A guard is wanted for the front and right of a band saw's falling blade. It rides on the upper blade guide, which slides down 154 mm from its top position.

Origin: the blade's middle at the guide rollers' axes; x right, y back, z up. Places hold for the top position.

- Guide body: right flank at x = 7.8, front at y = 33, M6 threads at y = 42, z = 17 and 49. Its roller yoke reaches z = 12, and work may come up to z = -11. At the back, from z = 34 to 56, it has a ring round its post, 38 mm across, with its axis at x = 0, y = 70.
- Thrust bearing: 30 mm across, at x = -12, z = 28. The user must see it from the right when setting it.
- Wheel: 350 mm across, but 346 mm over the first 1.5 mm from its front, to the left, axis at z = 209, rim front at y = -13. It can drop 25 mm.
- Door: inside faces at x = 19 and y = -18; lower edge at z = 24 in front and at z = 63 on the right.

Blades are 4 to 16 mm wide. At most 40 mm of teeth may be bare in front above the work. 3,000 a year, dry room.

The guard starts at z = 16, just above the yoke. With its rounded corner that leaves about 29 mm of teeth bare down to z = -11, plus whatever gap the user leaves above the work.

Its height follows from the slide. With the guide 154 mm down, the teeth must still be covered up to the door's edge, so the front has to reach 154 + 24 = 178 mm. It covers them to about 186 mm. On the right the door ends higher, so the side has to reach 154 + 63 = 217 mm. It goes up to 220 mm. If it stopped at 212 mm, where the front's curve ends, 5 mm would be open under the door when the guide is right down. Toward the top the front's left edge curves away to the right, clear of the wheel while the guard is forward. Set back for a narrow blade, the front stands within the wheel's width, and a wheel let down the full 25 mm would overlap its edge by about 1 mm. The guide must then be slid down 25 mm before the wheel is let down.

An angle of 1.2 mm sheet does this: one blank, cut by laser, folded once for the front and joggled inward to lie on the guide's flank. DC01 folds well, and zinc plating after cutting covers the edges.

Two slots let the guard move back behind narrower blades. They are long enough for 9 mm, but its rear edge, at y = 47, meets the guide's ring after less than 6 mm. That will do: it brings the front to about 4 mm from the teeth of a 4 mm blade, as it stands before a 16 mm one. Behind the yoke the guard's bottom edge drops steeply, to reach z = 10.5 at y = 32, which leaves over 2 mm of sheet under the lower slot. If it sloped evenly to that height at y = 47, the slot would break out through it for about 3.5 mm near its front end and leave a sharp tongue. A window in the side, 19 x 6.5 mm, shows the thrust bearing. The 4 mm hole near the top is for hanging the guard in the plating bath.

CAD program (FreeCAD, mm):

```python
"""Blade guard. An angle round the falling blade, joggled onto the holder; its slots follow the blade's width."""

import math
import FreeCAD as App
import Part
from FreeCAD import Vector

DRAFT = 1
HOLDER_BACK = 56
HOLDER_SIDE = 8
HOLDER_EDGE = 1
RING_ZS, GUARD_BOLT_Y, GUARD_BOLT_ZS, GUARD_T = (34, 56), 42, (17, 49), 1.2
HOLDER_PARTING = HOLDER_BACK - HOLDER_EDGE - 0.5
GUARD_LEFT, GUARD_SIDE, GUARD_FACE, GUARD_JOGGLE, GUARD_REAR, GUARD_ZS = -4, 11.2, -12, (17, 24), 47, (16, 220)
GUARD_CURVE_TOP = 212  # the front's curve ends here; the side goes on, to reach the door with the guide right down
GUARD_NOTCH, GUARD_WINDOW, GUARD_SLOT, GUARD_HOOK_HOLE = (35, 24, 34), (-6, 13, 27, 33.5), (12, 3.2), (-1, 201)
SLOPE = math.tan(math.radians(DRAFT))


def outline(points, radii):
    """A face through points, its corners rounded to radii (0 leaves a corner sharp)."""
    corners = []
    for i, (point, radius) in enumerate(zip(points, radii)):
        if not radius:
            corners.append((point, None, point))
            continue
        back = (points[i - 1] - point).normalize()
        ahead = (points[(i + 1) % len(points)] - point).normalize()
        half = back.getAngle(ahead) / 2
        inward = (back + ahead).normalize()
        reach = radius / math.tan(half)
        middle = point + inward * (radius / math.sin(half) - radius)
        corners.append((point + back * reach, middle, point + ahead * reach))
    edges = []
    for i, (start, middle, end) in enumerate(corners):
        edges.append(Part.LineSegment(corners[i - 1][2], start).toShape())
        if middle is not None:
            edges.append(Part.Arc(start, middle, end).toShape())
    return Part.Face(Part.Wire(edges))


def oblong(u0, u1, v0, v1, radius=0):
    return [(u, v, radius) for u, v in ((u0, v0), (u1, v0), (u1, v1), (u0, v1))]


def bent_strip(thickness, radius, *corners):
    """The section of a bent sheet whose left side runs through the corners."""
    points = [Vector(x, y, 0) for x, y in corners]
    rights = []
    for a, b in zip(points, points[1:]):
        along = (b - a).normalize()
        rights.append(Vector(along.y, -along.x, 0))
    left, right = [], []
    for point, before, after in zip(points, [rights[0], *rights], [*rights, rights[-1]]):
        turn = before.cross(after).z
        far = point + (before + after) * (thickness / (1 + before.dot(after)))
        inner, outer = (radius, radius + thickness) if abs(turn) > 1e-9 else (0, 0)
        left.append((point.x, point.y, outer if turn < 0 else inner))
        right.append((far.x, far.y, outer if turn > 0 else inner))
    return left + right[::-1]


def prism(corners, axis, start, end):
    """Extrudes the outline through corners (u, v) or (u, v, radius) along an axis."""
    place = {
        "x": lambda u, v, w: Vector(w, u, v),
        "y": lambda u, v, w: Vector(u, w, v),
        "z": lambda u, v, w: Vector(u, v, w),
    }[axis]
    points = [place(corner[0], corner[1], start) for corner in corners]
    radii = [corner[2] if len(corner) == 3 else 0 for corner in corners]
    return outline(points, radii).extrude(place(0, 0, end - start))


def holder_side(y):
    return HOLDER_SIDE - (HOLDER_PARTING - y) * SLOPE


(low, top), (notch, notch_low, notch_top), (reach, r) = GUARD_ZS, GUARD_NOTCH, GUARD_SLOT
front, edge, out = GUARD_FACE - 2, GUARD_JOGGLE[0] - 1.5, GUARD_SIDE + 4

guard = prism(bent_strip(GUARD_T, GUARD_T, (GUARD_LEFT, GUARD_FACE), (GUARD_SIDE, GUARD_FACE), (GUARD_SIDE, GUARD_JOGGLE[0]),
                         *[(holder_side(y), y) for y in (GUARD_JOGGLE[1], GUARD_REAR + 1)]), "z", 0, top)
guard = guard.common(prism([
    (front, low), (GUARD_JOGGLE[1] + 2, low), (GUARD_JOGGLE[1] + 8, low - 5.5, 3),  # drops behind the yoke, to pass under the lower slot
    (GUARD_REAR, low - 5.5, 4), (GUARD_REAR, notch_low),
    (notch, notch_low, 4.5), (notch, notch_top, 4.5), (GUARD_REAR, notch_top),
    (GUARD_REAR, RING_ZS[1] - 1, 3), (edge, RING_ZS[1] + 6, GUARD_T), (edge, top, 3), (front, top),
], "x", GUARD_LEFT - 1, out))
guard = guard.common(prism([
    (out, 0), (6, 0), (6, low), (GUARD_LEFT, low, 9), (GUARD_LEFT, GUARD_CURVE_TOP - 62, 90), (0, GUARD_CURVE_TOP - 22, 40),
    (8, GUARD_CURVE_TOP, 10), (8, top), (out, top),
], "y", front, HOLDER_BACK))

guard = guard.cut(prism(oblong(*GUARD_WINDOW, 3), "x", GUARD_SIDE - 2, out))  # shows the thrust bearing
hook_y, hook_z = GUARD_HOOK_HOLE
guard = guard.cut(Part.makeCylinder(2, out - GUARD_SIDE, Vector(GUARD_SIDE, hook_y, hook_z), Vector(1, 0, 0)))  # it hangs by this hole for plating
for z in GUARD_BOLT_ZS:
    guard = guard.cut(prism(oblong(GUARD_BOLT_Y - reach, GUARD_BOLT_Y + r, z - r, z + r, r - 0.1), "x", HOLDER_SIDE - 3, out))

result = guard.removeSplitter()
Part.show(result)
```
